Wooden runners slide along a steel channel to a nailing point. Two of these pieces, one on each inner wall, carry them from behind. Heights are from the floor, lengths from the nailing line.

- The walls are 84 mm apart, and end 2,275 mm behind the line.
- Runners are 80 mm wide; their underside runs at 585 mm, level with an anvil whose rear face is 30 mm behind the line.
- Below runs a sled, 82 mm wide, its top at 571 mm. Its pawl, 12 mm wide, reaches up along the channel's middle and must pass everywhere.
- Load: a stack of runners of about 30 kg, and decks of up to 40 kg sliding over.
- The channel is finished as one welded unit. Needed: 72 a year.

Between the runner at 585 mm and the sled at 571 mm there are 14 mm. A 12 mm thick bar leaves the sled 2 mm of air. In width the runner wants support and the pawl wants room. At 28 mm each, two ledges leave a 28 mm slot for the 12 mm pawl, and a centred runner still covers 26 mm of each.

That is a stock section, so the piece is S235 flat bar sawn to 2,244.5 mm, with no holes. It starts 0.5 mm behind the anvil and ends flush with the wall. It is welded to the wall along its length and galvanised with the channel. A load of 70 kg on so short an overhang hardly stresses it.

Along a square edge that weld would have no room. Above the ledge a centred runner leaves 2 mm to the wall, below it the sled leaves 2 mm of air, and a fillet weld takes at least 3 mm. So one long upper edge has a bevel of 5 mm x 45°. That edge goes to the wall, and the weld lies in the bevel, ground down wherever it stands over the top. Turned end for end, the same piece fits the other wall. A runner then rests on 23 mm of each ledge, which is still ample.

The part in build123d (millimetres):

```python
"""Rear ledge. y = 0 is its front end, 30.5 behind the nailing line; z = 0 is its top, 585 over the floor."""

from functools import cache
from build123d import *

LEDGE = (28, 12)
LEDGE_BEVEL = 5  # the weld to the wall lies in it
LEDGE_END = 2275
ANVIL_BLOCK = (60, 50)


def span(size):
    return tuple(sorted(size)) if isinstance(size, tuple) else (-size / 2, size / 2)


def bar(x, y, z, mode=Mode.ADD):
    with Locations(tuple(sum(span(s)) / 2 for s in (x, y, z))):
        Box(*(span(s)[1] - span(s)[0] for s in (x, y, z)), mode=mode)


@cache
def make_rear_ledge():
    with BuildPart() as ledge:
        bar(LEDGE[0], (0, LEDGE_END - ANVIL_BLOCK[0] / 2 - 0.5), (-LEDGE[1], 0))
        chamfer(ledge.edges().filter_by(Axis.Y).group_by(Axis.Z)[-1].sort_by(Axis.X)[-1], LEDGE_BEVEL)  # the upper edge at the wall
    return ledge.part


result = make_rear_ledge()
```
